A short belt doses granules into a weighing bucket. Its housing has two long sides; this is the one without the motor. Datum: the driven shaft's axis.

- The second shaft is 513 mm away at the same height.
- Both drums arrive with shafts welded in: 29.8 mm shoulders, 25 mm journals.
- Two-bolt flange bearings go on the outside: M10, 99 mm apart, horizontal, flange 68 mm high.
- A bolted lid closes the housing 240 mm above the axis. The weigher's side wall ends 85 mm below it. End walls stand 155 mm beyond the driven shaft and 825 mm the other way.
- The product runs in its own trough inside, but there is dust.

Each shaft end is pulled with up to 1.7 kN. We make 24 a year, all welded steel housings.

The plate fills the side of the housing, 980 by 325 mm. It has to let two complete drums in. With the lid off, they drop into two 33 mm slots that run from the top edge to the shaft axes.

It is 8 mm S235, laser-cut and welded to the walls around it. The thickness comes from the bearings: four M10 threads are tapped straight into it, and 8 mm is the height of a nut. So the bearings go on from outside, and nobody has to reach in behind the belt.

The slots have a drawback. The bearing's flange covers only 34 mm above the axis, so about 200 mm of each slot stays open up to the lid. The trough holds the product, but dust can get out there. Fingers can also get in: the drum turns 18 mm behind the plate's outer face, and the belt runs on to it. So each slot gets a cover strip of 3 mm steel, 80 mm wide, screwed on from outside; it reaches from the flange, whose outline its lower end follows, up to the lid. For it the plate has four M5 threads at each slot, 28 mm to either side of the slot's middle, 70 and 210 mm above the axis. M5 x 10 button screws end 1 mm short of the plate's inner face. The two strips are separate pieces, asked of the housing's designer. They go on after the drums and bearings, and the belt must not run without them.

The part in CadQuery (millimetres):

```python
"""Feeder bearing side. The driven shaft's axis is at x = 675, z = 735; z points up, and y = 0 is the outer face."""

import cadquery as cq

SIDE_T = 8  # conveyor side plates
SHAFT_SLOT = 33
BEARING_BOLT_D = 10
BEARING_BOLTS = [(-49.5, 0), (49.5, 0)]
STEP_Z = 650
FEEDER_X = (-150, 830)
FEEDER_TOP = 975
DOSING_XS = [675, 162]
DOSING_Z = 735
SLOT_COVER_SCREW_D = 5
SLOT_COVER_SCREWS = [(x, z) for x in (-28, 28) for z in (70, 210)]  # from a shaft's axis; they hold a 3 mm strip over the open slot


def on_shafts(places):
    """Every place, repeated on every shaft's axis."""
    return [(shaft_x + x, DOSING_Z + z) for shaft_x in DOSING_XS for x, z in places]


result = (
    cq.Workplane("XZ")
    .moveTo(FEEDER_X[0], STEP_Z)
    .rect(FEEDER_X[1] - FEEDER_X[0], FEEDER_TOP - STEP_Z, centered=False)
    .extrude(-SIDE_T)
    .pushPoints([(x, FEEDER_TOP) for x in DOSING_XS])
    .slot2D(2 * (FEEDER_TOP - DOSING_Z) + SHAFT_SLOT, SHAFT_SLOT, 90)
    .cutBlind(-SIDE_T)
    .pushPoints(on_shafts(BEARING_BOLTS))
    .hole(BEARING_BOLT_D)
    .pushPoints(on_shafts(SLOT_COVER_SCREWS))
    .hole(SLOT_COVER_SCREW_D)
)
```
